Ring between the housing and the cap of a small gripper. It hides the joint, shuts the front ends of two sensor slots and gives the cap something to clip to. Datum: centre of the housing's front face.
- Outline of housing and cap: 32 x 15.5 mm. From 4.35 mm off the mid-plane the narrow sides slope back, by 0.5 mm at the broad faces, where the edges are rounded 0.3 mm. The cap starts 2.6 mm ahead.
- Inside stands a metal guide, 29.8 x 13.4 mm, with the same slopes and rounded edges, screwed to the housing. Under its ends, beyond 12.15 mm from the centre, it leaves 1.5 mm of height.
- Sensor slots: 6.4 mm wide, from 12 to 15 mm out, 1.8 mm off the mid-plane to opposite sides; seen from the front, the right-hand one is the lower.
- Cap's claws: two on each broad side, 1.8 mm either side of the middle, hooked outward from 6.25 to 6.7 mm. They catch 1.25 mm ahead of the datum, in channels 5 mm wide in the guide.
- Indoors, 5 to 60 °C; 10,000 a year.

This is a thin ring with small catches, and it carries little load, so it is moulded in PA6. It follows the 32 by 15.5 mm outline and leaves the guide 0.08 mm all round, which makes the wall about 1 mm.

It needs no fastener of its own. Two tabs, 1.4 mm thick, reach in over the sensor slots and lie in the 1.5 mm gaps under the guide, so the guide's screws trap the ring. The same tabs stop the sensors from sliding out at the front.

On each broad side a lip 4.6 mm wide stands in to 6.3 mm from the centre, and the cap's claws hook 0.4 mm behind it. The lips start at the height where the tabs end. The two mould halves can then meet at that level and form both without slides.

The part in build123d (millimetres):

```python
"""Band. Along z, from the face that lies on the housing's front face; x runs along the 32 mm width, to the right as seen from the front."""

from build123d import *

WIDTH = 32
THICK = 15.5
FACET_Z, FACET_BACK = 4.35, 0.5  # the narrow sides fall back toward the broad faces
EDGE_R = 0.3
SHOULDER_X = 35
BAND_END = 37.6
GROOVE_Z = 1.8
GROOVE_WIDE = 6.4
GROOVE_R = 0.4
SPOT_Y = 15.5
GUIDE_W = 29.8
GUIDE_T = 13.4
BAND_PLAY, CATCH_Z, TAB_Y = 0.08, 1.4, 12.3  # the tabs lie behind CATCH_Z, the lips ahead of it
LIP_W, LIP_Z = 4.6, 6.3


def outline(width, thick):
    """Corners of the body's section: a rectangle with faceted narrow sides."""
    back = FACET_BACK * (thick / 2 - FACET_Z) / (THICK / 2 - FACET_Z)
    half = [(width / 2 - back, -thick / 2), (width / 2, -FACET_Z), (width / 2, FACET_Z), (width / 2 - back, thick / 2)]
    return half + [(-y, -z) for y, z in half]


def body_section(width=WIDTH, thick=THICK):
    with BuildSketch() as section:
        Polygon(*outline(width, thick), align=None)
        fillet([v for v in section.vertices() if abs(v.Y) > FACET_Z + 1], EDGE_R)
    return section.sketch


with BuildPart() as band:
    with BuildSketch():
        add(body_section())
        add(body_section(GUIDE_W + 2 * BAND_PLAY, GUIDE_T + 2 * BAND_PLAY), mode=Mode.SUBTRACT)
    extrude(amount=BAND_END - SHOULDER_X)
    # two tabs close the ends of the sensor grooves, and the guide lies over them
    with BuildSketch():
        with PolarLocations(0, 2), Locations((TAB_Y, -GROOVE_Z)):
            RectangleRounded(SPOT_Y - TAB_Y, GROOVE_WIDE - 4 * BAND_PLAY, GROOVE_R, align=(Align.MIN, Align.CENTER))
    extrude(amount=CATCH_Z)
    # two lips, behind which the cap's claws catch
    wall = GUIDE_T / 2 + 2 * BAND_PLAY
    with BuildSketch(Plane.XY.offset(CATCH_Z)):
        with GridLocations(0, wall + LIP_Z, 1, 2):
            Rectangle(LIP_W, wall - LIP_Z)
    extrude(amount=BAND_END - SHOULDER_X - CATCH_Z)

result = band.part
```
